Background: a robot arm's supply cable enters its hollow foot, and the wiring is finished from below. This piece then closes the opening. It carries no load.

Requirements:
- Close a Ø90 bore from within a Ø109 recess, 4.5 mm deep, in the foot's underside. At 120° a pocket for the earth screw, 6.5 mm wide, opens off the bore and reaches 51.25 mm from the axis; close it too.
- Press on a rubber gasket, Ø91 to Ø108.6, which is 0.8 mm thick when squeezed.
- Take six M3 button screws on Ø100, every 60° from 30°, with heads 1.65 mm high.
- Nothing may touch the plate that the foot stands on.
- Resist coolant without paint, and come off for service.
- 5,000 a year, at low cost.

A flat disc does the whole job, so it is blanked and pierced from 5052 sheet, which bears coolant bare.

Thickness is set by the recess. Gasket, 1.5 mm of sheet and screw heads add up to 3.95 mm, which leaves 0.55 mm above the cart's plate. With 2 mm sheet only 0.05 mm would remain. Whether 1.5 mm presses the rubber evenly between screws 50 mm apart is left to a spray test. The weakest place is at 120°, midway between two screws, where the earth screw's pocket leaves the gasket a seat 3 mm wide instead of 8.8 mm; the spray must reach it.

At Ø108.6 the disc has 0.2 mm of air all round in its recess and covers the gasket to its edge. The six holes are Ø3.4, which lets the screws find their threads without a locating edge.

CAD program (CadQuery, mm):

```python
"""Foot cover. Closes the foot, and with it the way through the hollow axles to the boards."""

import math
import cadquery as cq

CLEARANCE = {3: 3.4, 4: 4.5, 6: 6.6}
FOOT_COVER_R = 54.3
FOOT_COVER_T = 1.5
FOOT_SCREW_CIRCLE = 50
FOOT_SCREW_ANGLES = range(30, 360, 60)


def polar(r, angle):
    return r * math.cos(math.radians(angle)), r * math.sin(math.radians(angle))


FOOT_SCREWS = [polar(FOOT_SCREW_CIRCLE, a) for a in FOOT_SCREW_ANGLES]

result = (
    cq.Workplane("XY")
    .circle(FOOT_COVER_R)
    .pushPoints(FOOT_SCREWS)
    .circle(CLEARANCE[3] / 2)
    .extrude(FOOT_COVER_T)
)
```
